Wanted, 20,000 times a year: the wetted skin of a dispenser's piston, which slides and seals in a honed glass bore of 11.3 mm, 160 mm long, and lifts 100 mm from the flat floor at its lower end. It is pressed onto a 10 mm steel tube, knurled near its end, and keeps all liquid off it; measured from the floor with the piston down, the tube's nose, 9.4 mm across and 8 mm long, begins at 3 mm and carries a 7.5 x 1.5 mm rubber O-ring in a groove centred at 7 mm, with a root of 7.5 mm. The hand lifts and presses with up to 20 N, and the piston meets water, ethanol, bleach and hydrochloric acid at 15 to 40 °C, then steam at 121 °C when empty.

PTFE suits every one of these liquids and slides easily on glass, but it creeps, so a seal of PTFE alone would slacken. The jacket is therefore closed at the wet end by a 3 mm floor, and the O-ring works dry inside it. In the 9.9 mm bore the ring's cord is squeezed from 1.5 to 1.2 mm and keeps pushing the wall outwards.

The sealing land lies right over the ring, at 7 mm. It is 1.6 mm wide and 11.38 mm across, 0.08 mm tight in the glass, with a ramp on each side. Only the land rubs hard: the wet end is 11.24 mm, and the shank is turned to 11.1 mm because the tube, 0.1 mm tight, swells it to about 11.2 mm.

At 60 mm long, the jacket just stays within the glass at full lift, 100 + 60 = 160 mm, so it guides the piston all the way. PTFE does not flow into a mould, so the jacket is reamed and turned from rod.

The part in OpenSCAD (millimetres):

```openscad
// Piston jacket. Closed at the wet end. The O-ring inside keeps its land pressed on the glass, and stays dry; the rest only guides.

$fn = 96;

GRIP = 0.1;  // interference of the press fits
JACKET_D = 11.1;
JACKET_L = 60;
JACKET_END = 3;
JACKET_END_D = 11.24;  // the core swells its shank to 11.2
LAND_D = 11.38;
LAND_W = 1.6;
LAND_RAMP = 1.2;
CORE_D = 10;
CORE_NOSE_L = 8;
LAND_AT = JACKET_END + CORE_NOSE_L / 2;

r = JACKET_D / 2;
end = JACKET_END_D / 2;
land = LAND_D / 2;
bore = (CORE_D - GRIP) / 2;
low = LAND_AT - LAND_W / 2;
high = LAND_AT + LAND_W / 2;

rotate_extrude()
    polygon([
        [0, 0], [end - 0.2, 0], [end, 0.6], [end, low - LAND_RAMP],
        [land, low], [land, high], [r, high + LAND_RAMP], [r, JACKET_L],
        [bore + 0.3, JACKET_L], [bore, JACKET_L - 0.5], [bore, JACKET_END], [0, JACKET_END]
    ]);
```
